Inside a small air cylinder, this piece turns air pressure into rod force and slides in a hard-anodised bore of 12.0 mm. Take the shoulder of the rod, 5.98 mm across, as datum: the piston's front face rests there, on a 4.03 mm spigot whose end is staked to a head of 5.4 x 0.8 mm starting 3.4 mm behind it. The cylinder's rear cover is 4.8 mm behind the datum with the rod in. A soft stop ring 1.4 mm thick must ride on the piston's back; it has a lip 7.4 mm in bore and 0.6 mm thick, then opens to 8.2 mm. A similar ring strikes the front between 8.2 and 10.8 mm in diameter with 480 N. The seal is a bought one, 12 x 8 x 1.3 mm, working both ways at up to 10 bar. Yearly need: 5,000.

The stop ring takes 1.4 of the 4.8 mm, so the head is 3.4 mm long. It is turned from 6061-T6 to 11.97 mm.

The seal groove has an 8 mm floor and is 1.5 mm wide, which gives the 1.3 mm seal some side room. It leaves a front land of 0.9 mm and a rear land of 1.0 mm. The front one is the weak section: 480 N acts about 0.75 mm outside the groove's floor and bends it with roughly 105 MPa, well under the alloy's yield of about 275 MPa.

Behind the head a neck of 7.4 mm and a collar of 8 mm hold the stop ring's lip. This stub is hollow: a 5.8 x 0.9 mm pocket hides the staked head, so it costs no length. The 4.0 mm hole grips the spigot by 0.03 mm, and a 0.3 mm chamfer at its front leads the spigot in.

The model, in CadQuery:

```python
"""Piston."""

import cadquery as cq

BORE = 12
STROKE = 50
TRAVEL = STROKE + 0.1  # between the unloaded cushions; the air squeezes them 0.1 more, and the stroke stays within +1.0/0
EDGE = 0.2  # broken edges
BEARING_EDGE = 0.1  # at the outer ends of the rod's two bearings
LEAD_IN = 0.3  # chamfers where pieces go together
BODY_L = STROKE + 17
SEAT_D = 13  # for the rod guide in front, and for the cover at the rear
RING_LIP = 1
RING_GROOVE_W = 1.2  # 1.1 H13, near its top for the anodising
COVER_T = 2.8
SWAGE_DEPTH = 0.4
COVER_SEAT_DEPTH = COVER_T + 2 * SWAGE_DEPTH
COVER_Z = BODY_L - COVER_SEAT_DEPTH
CUSHION_T = 1.4
CUSHION_LIP = 0.6  # snaps into the neck of a stub, on the guide and on the piston
STUB_NECK_D = 7.4
STUB_COLLAR_D = 8
STUB_L = 0.9
SPIGOT_D = 4
GUIDE_Z = RING_LIP + RING_GROOVE_W
GUIDE_L = 4.9  # to the back of its cushion; the bearing runs on through the stub
PISTON_Z = GUIDE_Z + GUIDE_L + CUSHION_T + TRAVEL
PISTON_HEAD_L = COVER_Z - CUSHION_T - PISTON_Z
PISTON_D = BORE - 0.03  # 0.035 of play in the anodised bore
PISTON_GROOVE_Z = 0.9  # the front cushion bends this land with 100 MPa
PISTON_GROOVE_W = 1.5
PISTON_GROOVE_D = 8
PISTON_CBORE = 5.8
PISTON_CBORE_DEPTH = 0.9


def ring_groove(floor_d, z, width):
    """The ring to cut for an outside groove that begins at z."""
    return cq.Workplane("XY", origin=(0, 0, z)).circle(SEAT_D / 2).circle(floor_d / 2).extrude(width)


def cushion_stub(z):
    """The stub that carries a cushion, from z on: a neck, and a collar with a lead-in."""
    neck, collar = STUB_NECK_D / 2, STUB_COLLAR_D / 2
    return (
        cq.Workplane("XZ", origin=(0, 0, z))
        .polyline([(0, 0), (neck, 0), (neck, CUSHION_LIP), (collar, CUSHION_LIP), (collar, STUB_L - BEARING_EDGE), (collar - BEARING_EDGE, STUB_L), (0, STUB_L)])
        .close()
        .revolve(360, (0, 0), (0, 1))
    )


piston = (
    cq.Workplane("XY")
    .circle(PISTON_D / 2)
    .extrude(PISTON_HEAD_L)
    .faces("<Z").edges().chamfer(EDGE)
    .faces(">Z").edges().chamfer(BEARING_EDGE)
    .union(cushion_stub(PISTON_HEAD_L))
    .cut(ring_groove(PISTON_GROOVE_D, PISTON_GROOVE_Z, PISTON_GROOVE_W))
    .faces(">Z").workplane(origin=(0, 0, 0))
    .cboreHole(SPIGOT_D, PISTON_CBORE, PISTON_CBORE_DEPTH)
    .faces("<Z").edges(cq.selectors.RadiusNthSelector(0)).chamfer(LEAD_IN)
)

result = piston
```
